A small sensor board hangs under the wall of a gear pocket in a camera pan-tilt head. This part joins the board to the housing, and a technician must be able to draw both out through the cover's opening after undoing one screw.

Datum: the gear wheel's axis in the plane of the pocket's wall; x toward the cover, y sideways, z into the wall, away from the board.

- The board has two M2 threaded spacers that end at z = 0, at x = 14.3 and y = ±8. Their screws go in from the z side.
- The housing has a recess 23 mm wide and 4.3 mm high, with a radius of 2.5 mm in the two corners of its roof, open toward the cover. It ends at x = 12 in a flat ledge with an M2 thread at y = 0, z = 2.1.
- The cover is arched: it lies beyond x = 19 in the middle and beyond 17.8 at y = ±11.5.
- Forces: only the push of small plugs.
- Two per head, 800 a year.

Everything has to fit a slot 4.3 mm high, and the two fixings point in different directions. So the carrier is a low bar with a boss in the middle.

Its ears are 2 mm high. The heads of the board's M2 cap screws add 2 mm, and at 4 mm in total they slide under the recess's roof and clear its rounded corners by 0.1 mm. The boss is 4.2 mm high and 10 mm wide. A hole runs through it toward the ledge, 2.1 mm up, for the single M2 screw that the technician undoes. The screw heads sit about 1 mm beside the boss.

At 22.8 mm long, the carrier has 0.1 mm of play at each end, so the recess places the board sideways. The ends alone would let so shallow a bar skew by over 2°; the screw draws it flat against the ledge, and that keeps it straight. It can still turn on the screw by a degree or two, so it is pressed up against the recess's roof while the screw is tightened. It is 5 mm deep, from x = 12 to 17, and all holes are 2.4 mm.

The part is milled from 6061-T6 flat bar in two set-ups, cross-drilled in a jig and tumbled. Inside a closed pocket it needs no coating.

The part in FreeCAD (millimetres):

```python
"""Board carrier. Holds the sensor board, and comes out past the cover after one screw. Origin: the wheel's axis, in the pocket's wall."""

import FreeCAD as App
import Part
from FreeCAD import Vector

LEAD_IN = 0.3
M2 = (2, 0.4, 1.6)
CLEAR = {M2: 2.4}
BOARD_SCREWS = [(14.3, 8), (14.3, -8)]
CARRIER_FROM, CARRIER_WIDE, CARRIER_LONG, CARRIER_HIGH = 12, 5, 22.8, 4.2
CARRIER_EAR = 2
CARRIER_BOSS = 10
X = Vector(1, 0, 0)
Z = Vector(0, 0, 1)


def holes(part, mouths, outward, d, depth):
    """Holes into a face that looks outward."""
    tools = [Part.makeCylinder(d / 2, depth + LEAD_IN, Vector(*at) + outward * LEAD_IN, outward * -1) for at in mouths]
    return part.cut(tools)


ears = Part.makeBox(CARRIER_WIDE, CARRIER_LONG, CARRIER_EAR, Vector(CARRIER_FROM, -CARRIER_LONG / 2, 0))
boss = Part.makeBox(CARRIER_WIDE, CARRIER_BOSS, CARRIER_HIGH, Vector(CARRIER_FROM, -CARRIER_BOSS / 2, 0))
carrier = ears.fuse(boss).removeSplitter()
carrier = holes(carrier, [(x, y, CARRIER_EAR) for x, y in BOARD_SCREWS], Z, CLEAR[M2], CARRIER_EAR)
carrier = holes(carrier, [(CARRIER_FROM, 0, CARRIER_HIGH / 2)], X * -1, CLEAR[M2], CARRIER_WIDE)

result = carrier
Part.show(result)
```
